- Body of a left prosthetic hand, between the wrist and five cord-driven digits.
- Datum: centre of the wrist ring; x toward the elbow, z to the palm side, thumb at -y. The wrist face is at x = -2, 68 mm across.
- Knuckle axes: index (-100, -27, -40), middle (-100, -5.5, -40), ring (-94, 15.5, -37), little (-81, 34.5, -29). The fingers fan by -2, 1, 6 and 12° toward +y and are 19, 20, 18 and 16 mm wide.
- Thumb: axis through (-36, -35, 34.5), 24 mm wide, pointing along (-0.37, -0.22, 0.90) when open.
- Hinges: rubber links with 6 mm round ends, 8 mm from each axis, on 2 mm webs.
- Wrist hub: 56 mm across with a flat at z = 26.5 mm, 6 mm deep; three 2.9 x 19 screws at 20 mm radius, at 15, 135 and 255° from +y toward +z.
- Setting marks: four on the forearm's end, a quarter turn apart from +z. The palm's edge has their mates.
- Cords: five, 0.5 mm doubled, from 4.5 mm radius at the hub to 7 to 10 mm in front of each hinge. The thumb's runs in a PTFE tube, 3 mm outside and 2 mm inside.
- A soft gripping pad covers the palm.
- Load 0.5 kg. 12 a year.

Five hinges at different angles and five curved cord ways in one body suit printing. The palm is PLA, standing on its wrist face. Support comes from the bed only, so none gets into the cord bores. The one exception is the thumb's keyhole, which lies across the print: its front lip starts in the air, about 0.8 mm below the roof that it joins. It needs a support painted into the slot, which is picked out from the flank.

Knuckles and thumb mound are blended into one skin. Each hinge seat is a keyhole with a flared mouth, so the link's web bends over its whole length. The seats for index, ring and little finger run on through the flanks, and the links slide in from there.

The cord bores are 2.5 mm wide. They start along the wrist axis and bend on a 20 mm radius. The thumb's cord turns most, so its bore is widened to 3.3 mm for a PTFE tube, which stops on a shoulder.

The hub's socket is keyed by its flat. Behind it three pockets save weight between 9 mm spokes that hold the screws. Their walls lean together and need no support. The pad's recess is 1.6 mm deep, with walls that lean outward.

The part in CadQuery (millimetres):

```python
"""Palm."""

import math
import cadquery as cq

PLAY = 0.2  # a side, between printed faces
DIGITS = {
    "Index": dict(at=(-100, -27, -40), fan=-2, width=19, back=10, front=13, arm=8),
    "Middle": dict(at=(-100, -5.5, -40), fan=1, width=20, back=10, front=13, arm=8),
    "Ring": dict(at=(-94, 15.5, -37), fan=6, width=18, back=9.5, front=12.5, arm=7.5),
    "Little": dict(at=(-81, 34.5, -29), fan=12, width=16, back=8.5, front=11.5, arm=7),
    "Thumb": dict(at=(-36, -35, 34.5), width=24, back=11, front=15, arm=10),
}
FINGERS = [name for name in DIGITS if name != "Thumb"]
THUMB_TILT, THUMB_TURN, THUMB_LEAN = 18, 11, 22  # outward, across the palm, toward the fingers
FINGER_BEVELS, LITTLE_BEVELS, THUMB_BEVELS = ((38, 42), (50, 40)), ((34, 46), (50, 40)), ((24, 24), (28, 22))
DIGIT_FULLNESS = 2.6
LINK_REACH, LINK_BALL, LINK_WEB, LINK_BEND = 8, 6, 2, 4.8  # joint to ball, ball, web, joint to where the web runs straight
CUSHION = 2
RIDGE_H, RIDGE_W, RIDGE_RAMP = 0.5, 2.2, 0.7  # a ridge in the middle of each keyhole
NECK, MOUTH_BACK, MOUTH_FRONT = LINK_WEB + 2 * PLAY, 2, 2.6  # a keyhole's mouth flares, so that the web bends over its whole length
CORD_BORE = 2.5
TUBE_ID = 2
TUBE_BORE = 3.3
WRIST_R = 34
RING_T = 4
WRIST_FACE = RING_T / 2
PALM_ROWS = [
    (-108, -28, 33, -42, -33, 3, 4),
    (-96, -29, 34, -43, -31, 3, 4),
    (-86, -33, 37, -46, -23, 3, 4),
    (-74, -37, 41, -49, -11, 2.8, 3.5),
    (-62, -39, 42, -46, 1, 2.6, 3),
    (-50, -39, 41, -41, 12, 2.5, 2.2),
    (-38, -38, 39, -37, 23, 2.3, 1.2),
    (-25, -36, 36, -35, 31, 2.1, 0.3),
    (-12, -34, 34, -34, 34, 2, 0),
    (0, -34, 34, -34, 34, 2, 0),
]
KNUCKLE_ROWS = [(-60, -8, -18, -4, 0), (-40, -3, -6, 0, 0), (-22, 1, 0.5, 2, 0), (-3, 0, 0, 0, 0), (30, 0, 0, 0, 0)]
INDEX_KNUCKLE_ROWS = [(-64, -2, -24, 8, -5), (-44, 3, -8, 8, -2), (-23, 5, 4, 4, 0), (-3, 0, 0, 0, 0), (30, 0, 0, 0, 0)]
MOUND_ROWS = [(-62, 0, 4, 16, 6), (-42, 8, 14, 23, 4), (-22, 7, 11, 14, 2), (-4, 1, 3, 1.5, 0), (6, 0, 0, 0, 0)]
KNUCKLE_BLEND, MOUND_BLEND, KNUCKLE_SLOT = (4, 10), 14, 13  # a knuckle's fillet widens toward the wrist
FINGER_SEAT, THUMB_SEAT = (2.4, 30), (14, 21)  # how much wider than its digit a seat is cut, and how high
KEYHOLE_WAYS = [("Index", 1, 10), ("Ring", -1, 22), ("Little", -1, 8)]  # side and length of the ways by which the root links slide in
MARK_W = 0.8
MARK_DEPTH = 0.5
MARK_PALM = 9
PALM_PAD_TILT, PALM_PAD_SUNK = 38, 1.6
PALM_PAD_DRAFT, PALM_PAD_SPAN = 18, (28, 48)  # the walls of its recess lean outward, between these heights
PALM_PAD = [(-76, -27), (-81, -18), (-79, -3), (-69, 17), (-56, 30), (-43, 33), (-27, 29), (-12, 25), (-1, 20), (3, 8), (5, -6), (1, -13), (-10, -14), (-21, -17), (-31, -24), (-41, -31.5), (-53, -34.5), (-65, -33)]
CUP_R = 28
HUB_DEPTH = 6
HUB_FLAT = 26.5
HUB_END = -WRIST_FACE - HUB_DEPTH
PALM_HOLLOW, SPOKE_W = [(-21, 9), (-36, 17.5), (-36, 19), (-26, 26), (-16, 29.5), (-12.5, 29.5), (-9, 26)], 9
CORD_RING, CORD_CORNER_X, CORD_BEND = 4.5, -20, 20  # each cord has its own bore, which starts along the axis and curves to its digit
CORD_STARTS = {"Thumb": 120, "Index": 180, "Middle": 240, "Ring": 300, "Little": 0}
THUMB_TUBE_SHORT = 2.5  # the thumb's tube ends on a shoulder so far inside its bore
WRIST_SCREW_L = 19
WRIST_SCREW_R = 20
WRIST_PILOT = 2.3
WRIST_SCREW_ANGLES = (15, 135, 255)
X_AXIS, Y_AXIS, Z_AXIS = cq.Vector(1, 0, 0), cq.Vector(0, 1, 0), cq.Vector(0, 0, 1)


def sin(degrees):
    return math.sin(math.radians(degrees))


def cos(degrees):
    return math.cos(math.radians(degrees))


def tan(degrees):
    return math.tan(math.radians(degrees))


def shift(x, y, z):
    return cq.Location(cq.Vector(x, y, z))


def turn(axis, degrees):
    return cq.Location(cq.Vector(0, 0, 0), axis, degrees)


def spot(place, x=0, y=0, z=0):
    return cq.Vector(*(place * shift(x, y, z)).toTuple()[0])


def way(place, x=0, y=0, z=0):
    return (spot(place, x, y, z) - spot(place)).normalized()


def steps(start, end, count):
    return [start + (end - start) * k / count for k in range(count + 1)]


def row_at(rows, x):
    """The sizes at x, on curves that pass through the rows and never overshoot them."""
    x = min(max(x, rows[0][0]), rows[-1][0])
    k = min(sum(row[0] <= x for row in rows), len(rows) - 1) - 1
    span = rows[k + 1][0] - rows[k][0]
    t, sizes = (x - rows[k][0]) / span, []
    for column in range(1, len(rows[0])):
        near = [min(max(i, 0), len(rows) - 2) for i in (k - 1, k, k + 1)]
        rates = [(rows[i + 1][column] - rows[i][column]) / (rows[i + 1][0] - rows[i][0]) for i in near]
        p, q = (2 * a * b / (a + b) * span if a * b > 0 else 0 for a, b in zip(rates, rates[1:]))
        sizes.append((1 - t) ** 2 * ((1 + 2 * t) * rows[k][column] + t * p) + t * t * ((3 - 2 * t) * rows[k + 1][column] + (t - 1) * q))
    return sizes


def outline(x, points):
    edge = cq.Edge.makeSpline([cq.Vector(x, y, z) for y, z in points], periodic=True, parameters=list(range(len(points) + 1)))
    return cq.Wire.assembleEdges([edge])


def rod(start, end, diameter):
    return cq.Solid.makeCylinder(diameter / 2, (end - start).Length, start, end - start)


def pipe(path, diameter):
    """A round bar along a path that sets out toward -x."""
    return cq.Workplane("ZY", origin=path.startPoint().toTuple()).circle(diameter / 2).sweep(path)


def bevels(name):
    return {"Thumb": THUMB_BEVELS, "Little": LITTLE_BEVELS}.get(name, FINGER_BEVELS)


def frame(name):
    """In the arm's frame: the digit's seat on the palm."""
    d = DIGITS[name]
    if name == "Thumb":
        return shift(*d["at"]) * turn(X_AXIS, THUMB_TILT) * turn(Z_AXIS, -THUMB_TURN) * turn(Y_AXIS, -90 - THUMB_LEAN)
    return shift(*d["at"]) * turn(Z_AXIS, 180 - d["fan"])


def keyhole(length):
    """The seat of a digit link's ball, run out sideways."""
    return (
        cq.Workplane("XZ")
        .center(LINK_REACH, 0)
        .circle(LINK_BALL / 2)
        .extrude(length)
        .moveTo(-(LINK_REACH - LINK_BEND) / 2, 0)
        .rect(LINK_REACH - LINK_BEND, NECK)
        .extrude(length)
    )


def joint_room(bevel, width, reach):
    """What a joint takes from the segment on its +x side: end face, bevel, and a keyhole from flank to flank."""
    lower = [(-reach, -reach), (CUSHION / 2, -reach), (CUSHION / 2, -MOUTH_BACK), (LINK_BEND, -NECK / 2), (LINK_REACH, -NECK / 2)]
    upper = [(LINK_REACH, NECK / 2), (LINK_BEND, NECK / 2), (max(MOUTH_FRONT * tan(bevel), CUSHION / 2), MOUTH_FRONT), (reach * tan(bevel), reach), (-reach, reach)]
    room = cq.Workplane("XZ").polyline(lower + upper).close().extrude(width / 2, both=True)
    seat = [(0, width / 2), (LINK_BALL / 2, width / 2), (LINK_BALL / 2, RIDGE_W / 2), (LINK_BALL / 2 - RIDGE_H, RIDGE_W / 2 - RIDGE_RAMP)]
    profile = [(LINK_REACH - r, y) for r, y in seat] + [(LINK_REACH - r, -y) for r, y in seat[::-1]]
    ball = cq.Workplane("XY").polyline(profile).close().revolve(360, (LINK_REACH, 0), (LINK_REACH, 1))
    return room.union(ball)


def oval_depth(y, z, half, under, over, fullness):
    """About how far (y, z) lies outside an oval."""
    high = over if z > 0 else under
    u, v = abs(y) / half + 1e-9, abs(z) / high + 1e-9
    r = (u**fullness + v**fullness) ** (1 / fullness)
    return (r - 1) / math.hypot((u / r) ** (fullness - 1) / half, (v / r) ** (fullness - 1) / high)


def ease(t):
    t = min(max(t, 0), 1)
    return t * t * (3 - 2 * t)


def blend(a, b, radius):
    """The union of two depths, with a fillet."""
    return min(a, b) - max(radius - abs(a - b), 0) ** 3 / (6 * radius**2) * 1.5


def stub(name):
    """The depth outside the knuckle or mound that carries a digit."""
    d, seat = DIGITS[name], frame(name)
    rows = {"Thumb": MOUND_ROWS, "Index": INDEX_KNUCKLE_ROWS}.get(name, KNUCKLE_ROWS)
    axes = [way(seat, *axis).toTuple() for axis in ((1, 0, 0), (0, 1, 0), (0, 0, 1))]
    gains = {}

    def depth(point):
        x, y, z = (sum(a * (p - o) for a, p, o in zip(axis, point, d["at"])) for axis in axes)
        near = round(x, 2)
        if near not in gains:
            gains[near] = row_at(rows, near)
        width, back, front, aside = gains[near]
        back = d["back"] + back
        flank = oval_depth(y - aside, z - max(4 - back, 0), (d["width"] + width) / 2, max(back, 4), d["front"] + front, DIGIT_FULLNESS - 0.5 * ease(-x / 30))
        if name == "Thumb":
            flank = -blend(-flank, 2.5 - x - max(z, 0) * tan(THUMB_BEVELS[0][0]), 5)
        return -blend(-flank, x - rows[0][0], 12)

    return depth


def palm_section(x, stubs):
    """The palm's outline at x: its core, with the knuckles and the thumb's mound blended in."""
    y0, y1, z0, z1, fullness, rise = row_at(PALM_ROWS, x)
    middle, half, high = (y0 + y1) / 2, (y1 - y0) / 2, (z1 - z0) / 2
    fade = ease((-x - WRIST_FACE) / 20)
    fillet_size = KNUCKLE_BLEND[0] + (KNUCKLE_BLEND[1] - KNUCKLE_BLEND[0]) * ease((x + 88) / 30)

    def level(y):
        return (z0 + z1) / 2 + rise * (y / half + (y / half) ** 2)

    def depth(y, z):
        core = body = oval_depth(y - middle, z - level(y), half, high, high, fullness)
        for name in FINGERS:
            body = blend(body, stubs[name]((x, y, z)), fillet_size)
        return core + fade * (blend(body, stubs["Thumb"]((x, y, z)), MOUND_BLEND) - core)

    points, spread = [], fade * max(half - 0.6 * high - 2, 0)
    for angle in steps(-90, 270, 120):
        y, out = middle + spread * cos(angle), 0
        dy, dz = cos(angle) * (1 - 0.7 * fade * sin(angle) ** 2), sin(angle)
        for _ in range(60):
            gap = depth(y + dy * out, level(y) + dz * out)
            out -= max(gap, -6) * 0.8
            if abs(gap) < 0.003:
                break
        points.append(cq.Vector(y + dy * out, level(y) + dz * out, 0))
    quarters = [cq.Edge.makeSpline(points[k : k + 31]) for k in range(0, 120, 30)]
    return outline(x, [(p.x, p.y) for quarter in quarters for p in quarter.positions(steps(0, 1, 16)[:-1])])


def palm_skin():
    stubs = {name: stub(name) for name in DIGITS}
    return cq.Solid.makeLoft([palm_section(x, stubs) for x in steps(-WRIST_FACE, PALM_ROWS[0][0] + 4, 30)])


PALM_SKIN = palm_skin()
PALM_PAD_PLACE = turn(Y_AXIS, -PALM_PAD_TILT)


def top_of(body, x, y):
    line = cq.Edge.makeLine(cq.Vector(x, y, -200), cq.Vector(x, y, 200))
    return max(vertex.Z for vertex in line.intersect(body).Vertices())


def rim_tangents(points):
    """The directions, at the points, of a smooth closed curve through them."""
    knots = [0.0]
    for a, b in zip(points, points[1:] + points[:1]):
        knots.append(knots[-1] + (b - a).Length)
    rim = cq.Edge.makeSpline(points, periodic=True, parameters=knots)
    return [rim.tangentAt(knot, mode="parameter") for knot in knots[:-1]]


def palm_pad_outline(grown):
    """The pad's rim in plan, as lengths of one smooth curve. grown tells how far each of its points moves outward."""
    points = [cq.Vector(x, y, 0) for x, y in PALM_PAD]
    points = [p + t.cross(cq.Vector(0, 0, -grown(point))) for p, t, point in zip(points, rim_tangents(points), PALM_PAD)]
    ends = list(zip(points, rim_tangents(points)))
    return cq.Wire.assembleEdges([cq.Edge.makeSpline([a, b], tangents=[s, t]) for (a, s), (b, t) in zip(ends, ends[1:] + ends[:1])])


def palm_pad_prism(play=0):
    """Its walls pass through the palm's skin on the pad's rim."""
    skin = palm_under_pad(0)
    height = {point: top_of(skin, *point) for point in PALM_PAD}
    rims = [palm_pad_outline(lambda point: play + (z - height[point]) * tan(PALM_PAD_DRAFT)).moved(shift(0, 0, z)) for z in PALM_PAD_SPAN]
    return cq.Solid.makeLoft(rims, True)


def palm_under_pad(lift):
    """The palm's skin in the pad's frame, moved toward the pad's face."""
    return PALM_SKIN.moved(shift(0, 0, lift) * turn(Y_AXIS, PALM_PAD_TILT))


def round_axis(x, radius, angle):
    return cq.Vector(x, radius * cos(angle), radius * sin(angle))


def palm_way(name, past=0):
    """A cord's bore, from the floor of the wrist's socket to the bevel of its digit's seat, or past it"""
    arm = DIGITS[name]["arm"]
    start, corner = (round_axis(x, CORD_RING, CORD_STARTS[name]) for x in (HUB_END, CORD_CORNER_X))
    mouth = spot(frame(name), -arm * tan(bevels(name)[0][0]), 0, arm)
    back, ahead = (start - corner).normalized(), (mouth - corner).normalized()
    half = back.getAngle(ahead) / 2
    bend_start, bend_end = (corner + side * (CORD_BEND / math.tan(half)) for side in (back, ahead))
    bend_middle = corner + (back + ahead).normalized() * (CORD_BEND / math.sin(half) - CORD_BEND)
    return cq.Wire.assembleEdges(
        [
            cq.Edge.makeLine(start, bend_start),
            cq.Edge.makeThreePointArc(bend_start, bend_middle, bend_end),
            cq.Edge.makeLine(bend_end, mouth + ahead * past),
        ]
    )


def thumb_tube_way():
    """The thumb's cord turns most, and runs in a tube between a shoulder in the palm and the wrist hub"""
    return palm_way("Thumb", -THUMB_TUBE_SHORT)


def setting_marks(start, end):
    mark = cq.Workplane("XY").box(abs(end - start), MARK_W, 4, centered=(True, True, False)).translate(((start + end) / 2, 0, WRIST_R - MARK_DEPTH))
    return [mark.rotate((0, 0, 0), (1, 0, 0), a) for a in steps(0, 270, 3)]


def hub(x, play):
    plane = cq.Workplane("YZ", origin=(x, 0, 0))
    flat = plane.center(0, HUB_FLAT + play + CUP_R / 2).rect(2 * CUP_R, CUP_R).extrude(HUB_DEPTH)
    return plane.circle(CUP_R + play).extrude(HUB_DEPTH).cut(flat)


def palm_hollow():
    """Three pockets, between the spokes that take the wrist's screws"""
    profile = [(0, PALM_HOLLOW[0][1]), *PALM_HOLLOW, (0, PALM_HOLLOW[-1][1])]
    pocket = cq.Workplane("XY").polyline(profile).close().revolve(360, (0, 0), (1, 0))
    spoke = cq.Workplane("XY").box(4 * CUP_R, WRIST_R, SPOKE_W, centered=(True, False, True))
    for angle in WRIST_SCREW_ANGLES:
        pocket = pocket.cut(spoke.rotate((0, 0, 0), (1, 0, 0), angle))
    return pocket


palm = cq.Workplane(obj=PALM_SKIN)
palm = palm.cut(palm_pad_prism(PLAY).cut(palm_under_pad(-PALM_PAD_SUNK)).moved(PALM_PAD_PLACE))

# The knuckles end one behind the other, with a slot between each two.
front = []
for name in FINGERS:
    half = DIGITS[name]["width"] / 2 - PLAY
    flanks = [[spot(frame(name), x, side * half) for x in (-KNUCKLE_SLOT, 0)] for side in (1, -1)]
    front += flanks[0] + flanks[1][::-1]
front = [front[1] + cq.Vector(0, -20, 0), *front[2:-2], front[-2] + cq.Vector(0, 20, 0)]
front = [(p.x, p.y) for p in front]
palm = palm.cut(cq.Workplane("XY", origin=(0, 0, -70)).polyline([*front, (-130, front[-1][1]), (-130, front[0][1])]).close().extrude(70))

for name, d in DIGITS.items():
    wider, reach = THUMB_SEAT if name == "Thumb" else FINGER_SEAT
    room = joint_room(bevels(name)[0][0], d["width"] + wider, reach)
    palm = palm.cut(room.val().moved(frame(name) * turn(Z_AXIS, 180)))

# The keyholes run on through the palm's flanks. The middle finger's is in line with the index finger's; the ring finger's passes in front of the little knuckle
for name, side, length in KEYHOLE_WAYS:
    place = frame(name) * shift(0, side * DIGITS[name]["width"] / 4, 0) * turn(Z_AXIS, 180)
    palm = palm.cut(keyhole(side * length).val().moved(place))

# Socket for the wrist hub, its screws and the cords
palm = palm.cut(hub(HUB_END, PLAY))
palm = palm.cut(palm_hollow())
for a in WRIST_SCREW_ANGLES:
    palm = palm.cut(rod(round_axis(0, WRIST_SCREW_R, a), round_axis(-WRIST_FACE - WRIST_SCREW_L - 2, WRIST_SCREW_R, a), WRIST_PILOT))
for name in FINGERS:
    palm = palm.cut(pipe(palm_way(name, 2 * CORD_BORE), CORD_BORE))
tube = thumb_tube_way()
tube_end, tube_dir = tube.endPoint(), tube.tangentAt(1)
palm = palm.cut(pipe(tube, TUBE_BORE))
palm = palm.cut(rod(tube_end - tube_dir, tube_end + tube_dir * (THUMB_TUBE_SHORT + CORD_BORE), TUBE_ID))
for mark in setting_marks(0, -WRIST_FACE - MARK_PALM):
    palm = palm.cut(mark)

result = palm
```
